Four of these make an open shelf for a work basket, 320 x 170 mm and 3 kg, below a sewing box on castors. Take the middle of the slat's length as datum.

Each slat lies on two bearers, 27 mm wide, centred 161.6 mm to either side. It is held to each by one 1.6 x 20 mm nail, for which the bearer has a pilot at 166.1 mm from the datum, 13 mm deep. The slats are 54 mm apart between centres, and all four must fit in the 194 mm between the legs. Lengthwise they may run to 200 mm from the datum.

In the worst case the whole 30 N rests on the middle of one slat. Cloth must not snag on it. We need 12,000 a year.

With 30 N in the middle of a 323 mm span, the bending moment is 2.4 N·m. A beech slat of 28 x 7 mm takes that at 11 MPa and sags about 2 mm, so nothing thicker is needed.

At 54 mm centres, a width of 28 mm leaves gaps of 26 mm, which a basket bridges easily. The four slats span 190 mm and clear the legs by 2 mm on each side.

The length is 378 mm. That puts 23 mm of wood beyond each nail, and a 1.3 mm hole right through keeps the nail from splitting it. The thickness leaves 13 mm of the 20 mm nail for the bearer, which is what its pilot allows.

All four long edges are rounded 1.5 mm for the cloth's sake. The ends stand out 14 mm past the bearers, where square sawn edges could still catch cloth. So the edges of both ends are rounded 1 mm as well, which is done by sanding after the cut. The slat is cut from moulded strip and drilled in a jig, and it has no top or bottom to mix up.

The model, in FreeCAD:

```python
"""Slat."""

from math import radians, tan
import FreeCAD as App
import Part
from FreeCAD import Vector

castor_h, splay = 42, 10
foot_x = 169
cross_z = 84
cross_x = foot_x - (cross_z - castor_h) * tan(radians(splay))
slat_l = 378
slat_w = 28
slat_t = 7
slat_r = 1.5
end_r = 1  # the edges of both ends, sanded after the cut
nail_pilot = 1.3
nail_offset = 4.5  # the nails pass outboard of the screws in the ends of the bearers
nail_x = cross_x + nail_offset

slat = Part.makeBox(slat_l, slat_w, slat_t, Vector(-slat_l / 2, -slat_w / 2, 0))
long_edges = [e for e in slat.Edges if e.BoundBox.XLength > slat_l / 2]
slat = slat.makeFillet(slat_r, long_edges)
end_edges = [e for e in slat.Edges if e.BoundBox.XLength < slat_l / 2]
slat = slat.makeFillet(end_r, end_edges)

holes = [
    Part.makeCylinder(nail_pilot / 2, slat_t + 2, Vector(x, 0, -1))
    for x in (-nail_x, nail_x)
]
result = slat.cut(holes)
Part.show(result)
```
